Under each motor of a spraying drone hangs a rod that folds up along the arm. We need the bracket it hinges in.

Datum: the rod's pivot; x outward along the arm, y along the pivot, z up.

- Above, the motor's mount has a flat underside at z 36 with M4 threads, 8 mm deep or more, at x -27 and 21, y ±9.
- The rod's head is 22 mm wide, with a 1.6 mm friction washer of 26 mm diameter on each side. An M6 bolt and springs squeeze the stack with 2,000 N.
- A flat heel on the head must meet a stop at z 19 when the rod is down. The rod folds inward by 86°. It then lies along x, centred on z 0: 36 mm across from x -20 to -50, and widening to 48 mm from x -58 to -86.
- A hose valve is screwed to the bracket's side with one M4, at x -62, y -18, z 29.
- The joint slips at 7 N m.
- Exposed to spray. 1,600 a year.

The springs can only load the washers if the bracket's cheeks give a little. So I make them thin: 36 mm overall with a 25.2 mm gap leaves 5.4 mm each, in 6061-T6.

The side outline is milled from flat stock on a carrier. The gap and the screw holes are then cut from below, with no undercuts. The gap's roof, at z 19, is itself the stop for the heel, so no separate stop is needed. The cheeks are rounded to about 15 mm round the pivot, enough for the 26 mm washers.

Above the gap a 17 mm block reaches the mount. Its four screws go in from below through 8 mm counterbores, with 8 mm of metal under the heads; M4 x 16 screws then have 8 mm left for the mount's threads.

A tab 8 mm thick runs inward to x -74 and carries the valve's thread in its side. Its underside, at z 25, clears the folded rod by 1 mm, as the block's does at z 19. An opening inside the tab leaves 8 mm wide sides.

CAD program (build123d, mm):

```python
"""Rod fork."""

import math
from collections import namedtuple
from build123d import *

DOWN = (0, 0, -1)
FORE = (0, 1, 0)
BOTH = (1, -1)
PITCH = {3: 0.5, 4: 0.7, 5: 0.8, 6: 1.0, 8: 1.25, 9.73: 0.907, 10: 1.0, 20: 1.5}  # ISO 261, fine from M10 on; 9.73 is G1/8 of ISO 228
Bore = namedtuple("Bore", "at way d depth thread blind fit", defaults=(0, False, False))  # thread: its tapped length


def sin(degrees):
    return math.sin(math.radians(degrees))


def cos(degrees):
    return math.cos(math.radians(degrees))


def tan(degrees):
    return math.tan(math.radians(degrees))


ROD_DROP = 76
MOUNT_EAR = (32, -40)
FORK_W, FORK_GAP, FORK_R, FORK_FLOOR, FORK_FROM, FORK_TO, FORK_TAB = 36, 25.2, 15, 19, -46, 28, (-74, 25, 33)
FORK_SCREWS = [(x, y * 9) for x in (-27, 21) for y in BOTH]
FORK_TOP = MOUNT_EAR[1] + ROD_DROP
FORK_SEAT = 8
VALVE_SCREW = (-62, 29)
FORK_HOLES = [Bore((0, -FORK_W / 2, 0), FORE, 6.2, FORK_W), Bore((VALVE_SCREW[0], -FORK_W / 2, VALVE_SCREW[1]), FORE, 4, 8, 8),
              *[Bore((x, y, FORK_TOP), DOWN, 4.5, FORK_SEAT) for x, y in FORK_SCREWS]]


def outline(corners):
    """A sketch through corners (x, y) or (x, y, radius)."""
    if sum(a[0] * b[1] - a[1] * b[0] for a, b in zip(corners, [*corners[1:], corners[0]])) < 0:
        corners = corners[::-1]
    with BuildSketch() as sketch:
        Polygon(*[c[:2] for c in corners], align=None)
        for x, y, radius in [c for c in corners if len(c) == 3]:
            fillet(sketch.vertices().sort_by_distance((x, y, 0))[0], radius)
    return sketch.sketch


def span(x0, x1, y0, y1, radius=0):
    return outline([(x, y, radius) if radius else (x, y) for x, y in ((x0, y0), (x1, y0), (x1, y1), (x0, y1))])


def slab(sketch, start, end, plane=Plane.XY, mode=Mode.ADD):
    extrude(plane.offset(start) * sketch, amount=end - start, dir=plane.z_dir, mode=mode)


def peg(d, start, way, length, mode=Mode.ADD):
    add(Solid.make_cylinder(d / 2, length, Plane(start, z_dir=way)), mode=mode)


def drill(holes):
    tools = []
    for hole in holes:
        core = hole.d - PITCH[hole.d] if hole.thread else hole.d
        tip = core / 2 / tan(59) if hole.blind else 0
        step = [(hole.d / 2, hole.thread), (core / 2, hole.thread)] if 0 < hole.thread < hole.depth else []
        profile = [(0, -0.5), (hole.d / 2, -0.5), *step, ((core if step else hole.d) / 2, hole.depth), (0, hole.depth + tip)]
        section = Face(Wire.make_polygon([(r * cos(20), r * sin(20), z) for r, z in profile]))
        tools.append(Plane(hole.at, z_dir=hole.way) * Solid.revolve(section, 360, Axis.Z))
    add(tools, mode=Mode.SUBTRACT)


def fork_side():
    tip, under, over = FORK_TAB
    return outline([(FORK_TO, FORK_TOP), (FORK_FROM, FORK_TOP), (FORK_FROM - 5, over, 5.5), (tip, over, 3), (tip, under, 3), (FORK_FROM - 2, under, 5.5), (FORK_FROM + 4, FORK_FLOOR, 3),
                    (-FORK_R, FORK_FLOOR, 5.5), (-FORK_R, -FORK_R, FORK_R - 1), (FORK_R, -FORK_R, FORK_R - 1), (FORK_R, FORK_FLOOR, 5.5), (FORK_TO, FORK_FLOOR, 3)])


def fork_gap():
    return span(-42, FORK_TO + 10, -FORK_GAP / 2, FORK_GAP / 2, 5.5)


def fork_eye():
    return span(FORK_TAB[0] + 5, FORK_FROM - 2, 8 - FORK_W / 2, FORK_W / 2 - 8, 5.5)


with BuildPart() as fork:
    slab(fork_side(), -FORK_W / 2, FORK_W / 2, Plane.XZ)
    slab(fork_gap(), -FORK_R, FORK_FLOOR, mode=Mode.SUBTRACT)
    slab(fork_eye(), 0, FORK_TOP, mode=Mode.SUBTRACT)
    for x, y in FORK_SCREWS:
        peg(8, (x, y, FORK_TOP - FORK_SEAT), DOWN, FORK_TOP, Mode.SUBTRACT)
    drill(FORK_HOLES)

result = fork.part
```
